A tiny motor in a toy robot turns at 9,000 rpm and must drive a gear at one twenty-fifth of that speed. Design the piece on its shaft. Distances run along the shaft from the motor's front face.

- Shaft: 0.8 mm across, plain, ending at 4.0 mm. It turns counter-clockwise seen from its free end.
- Gear: PA6, 25 straight teeth, module 0.3, 20° pressure angle, 1.6 mm wide. Its axis crosses at right angles at 4.2 mm, 5.4 mm to the side. The teeth next to the shaft must move toward the motor.
- The gear swells in damp air, and the mesh must not jam.
- Room: 4.9 mm across, from 1.0 to 6.8 mm.
- Thrust up to 0.9 N either way when a child forces the wheel; the wheel must not drive the motor backwards.
- The fitter needs a definite stop when pushing it on.
- 400,000 a year, greased.

A ratio of 25 on 25 teeth means a worm with one start. The given directions make it right-handed. Acetal runs well against the PA6 gear, and moulding suits the number. The mould splits along the axis, with a sliding pin for the bore and the gate on the free end.

The pitch diameter is 3.2 mm, which with the gear's 7.5 mm leaves 0.05 mm of extra centre distance. The lead angle is atan(0.94 / 10.05) = 5.4°. The gear can't turn it back as long as the friction coefficient is above tan 5.4° × cos 20° = 0.09. Greased acetal on PA6 can come down to about that, so this is to be tested with the chosen grease. The thread is 0.05 mm thinner than standard, because it crosses straight teeth at a slant and the gear swells.

At 4.8 mm long it has about five turns and stays inside its room. The bore is blind and 2.6 mm deep, so the shaft's tip stops on its floor. Three flats, 0.72 mm across their inner circle, crush on the 0.8 mm shaft; a full round press fit would strain the thin wall more. Their hold against 0.9 N is to be tested.

The model, in CadQuery:

```python
"""Worm. One start, right-handed; pressed on the motor's shaft. Its free end lies on z = 0, 6.2 from the motor's front face, and z points to the motor."""

import math
import cadquery as cq

GAP = 0.2  # by which the round part of the bore is wider than the shaft
LEAD_IN = 0.3  # at the mouth of a bore
MODULE = 0.3
PRESSURE_ANGLE = 20
WORM_PITCH_D = 3.2
WORM_L = 4.8
WORM_BACKLASH = 0.05  # comes off the worm's thread: it crosses straight teeth at a slant, and their PA6 swells in damp air
LEAD = math.pi * MODULE
SHAFT_D = 0.8
SHAFT_L = 4
WORM_BORE = (SHAFT_D + GAP, SHAFT_D - 0.08)  # round, and between the three flats that crush on the shaft
MOTOR_Z = 12.8  # height of the motor's front face in the robot; the shaft points down
WORM_Z = 6.6  # height of the worm's free end
DOWN = (0, 0, -1)


def level(z):
    return cq.Workplane("XY", origin=(0, 0, z))


def lead_in(d, mouth, direction):
    """The cutter of the chamfer at the mouth of a bore. The direction looks into the bore."""
    return cq.Workplane(obj=cq.Solid.makeCone(
        d / 2 + LEAD_IN, d / 2 - LEAD_IN, 2 * LEAD_IN, cq.Vector(mouth), cq.Vector(direction)))


def worm_bore():
    """It is blind: the worm is pressed on until the shaft's tip stands on its floor."""
    depth = MOTOR_Z - SHAFT_L - WORM_Z - WORM_L
    flats = level(WORM_L).polygon(3, WORM_BORE[1] / math.cos(math.pi / 3)).extrude(depth)
    return (
        level(WORM_L).circle(WORM_BORE[0] / 2).extrude(depth)
        .intersect(flats)
        .union(lead_in(SHAFT_D, (0, 0, WORM_L), DOWN))
    )


def thread_groove(profile, first, last):
    """One solid from turn first to turn last. The profile's corners are (radius, height); each draws a helix."""
    faces = [
        cq.Face.makeFromWires(cq.Wire.makePolygon(
            [cq.Vector(r, 0, z + end * LEAD) for r, z in profile], close=True))
        for end in (first, last)
    ]
    for turn in range(first, last):
        helices = [cq.Wire.makeHelix(LEAD, LEAD, r, cq.Vector(0, 0, z + turn * LEAD)).Edges()[0]
                   for r, z in profile]
        faces += [cq.Face.makeRuledSurface(a, b) for a, b in zip(helices, helices[1:] + helices[:1])]
    return cq.Workplane(obj=cq.Solid.makeSolid(cq.Shell.makeShell(faces)))


tip, root, flank = WORM_PITCH_D / 2 + MODULE, WORM_PITCH_D / 2 - 1.25 * MODULE, math.tan(math.radians(PRESSURE_ANGLE))
groove = thread_groove(
    [(r, way * (LEAD / 4 + WORM_BACKLASH / 2 + (r - WORM_PITCH_D / 2) * flank))
     for r, way in ((root, -1), (tip + 0.1, -1), (tip + 0.1, 1), (root, 1))],
    -1, math.ceil(WORM_L / LEAD) + 1)
worm = (
    cq.Workplane("XY")
    .circle(tip)
    .extrude(WORM_L)
    .edges("%CIRCLE")
    .chamfer(0.4)
    .rotate((0, 0, 0), (0, 0, 1), 90)
    .cut(groove)
    .cut(worm_bore())
)

result = worm
```
